Gas leaves our diffusion pump sideways through an opening in the casing and has to be gathered into a narrow foreline tube. Please design the piece between them.

Distances are from the pump's vertical axis. The casing is 184 mm outside, and its oval opening is 80 mm high and about 83 mm wide. The foreline tube, 42 mm outside with a 1.5 mm wall, starts at 203 mm. Both are centred on one horizontal line. A 20 mm ejector inside the pump fires along that line from 85 mm.

Oil that condenses here must run back into the pump by itself. Copper cooling tube, 6.35 mm, is brazed round the outside. An 8 mm copper strap with a straight top edge is brazed along the underside from 115 to 157 mm.

Expect vacuum within, 1 bar of air outside and warm silicone oil. We build 300 pumps a year.

A straight cone joins the two sizes without a step. With a half angle of 11° it grows from 42 mm at the tube to about 85 mm high and 90 mm wide at the casing, so its mouth surrounds the opening. Its lowest line falls toward the pump at the same 11°, and condensed oil runs home.

It is spun from 1.5 mm 304. Rolling a flat blank would also give a cone, but with a lengthwise seam in the vacuum wall and under the cooling tube. The wall matches the foreline tube, so the two ends butt together edge to edge.

The wide end is cut to a saddle of 92 mm radius that lies on the casing all round. The piece is therefore 111 mm long at top and bottom, and about 123 mm at the sides.

Air pressure loads the wide end with 0.1 x 45 / (1.5 x cos 11°) = 3 MPa.

The model, in CadQuery:

```python
"""Foreline cone.

The narrow end lies on z = 0 and z runs toward the pump, whose vertical axis is parallel to x at z = 203.
"""

from math import cos, radians, tan
import cadquery as cq

LOWER_R = 92
FORE_D, FORE_WALL = 42, 1.5
CONE_X, CONE_ANGLE, CONE_L = -203, 11, 124
CONE_SLOPE = tan(radians(CONE_ANGLE))


def cone_r(x):
    return FORE_D / 2 + max(x - CONE_X, 0) * CONE_SLOPE


def turned(*profile):
    return cq.Workplane("XZ").polyline(profile).close().revolve(360, (0, 0), (0, 1))


wall, big = FORE_WALL / cos(radians(CONE_ANGLE)), cone_r(CONE_X + CONE_L)

# the saddle on the body
saddle = (
    cq.Workplane("XY")
    .cylinder(4 * big, LOWER_R)
    .rotate((0, 0, 0), (0, 1, 0), 90)
    .translate((0, 0, -CONE_X))
)

result = turned(
    (FORE_D / 2 - wall, 0), (FORE_D / 2, 0), (big, CONE_L), (big - wall, CONE_L)
).cut(saddle)
```
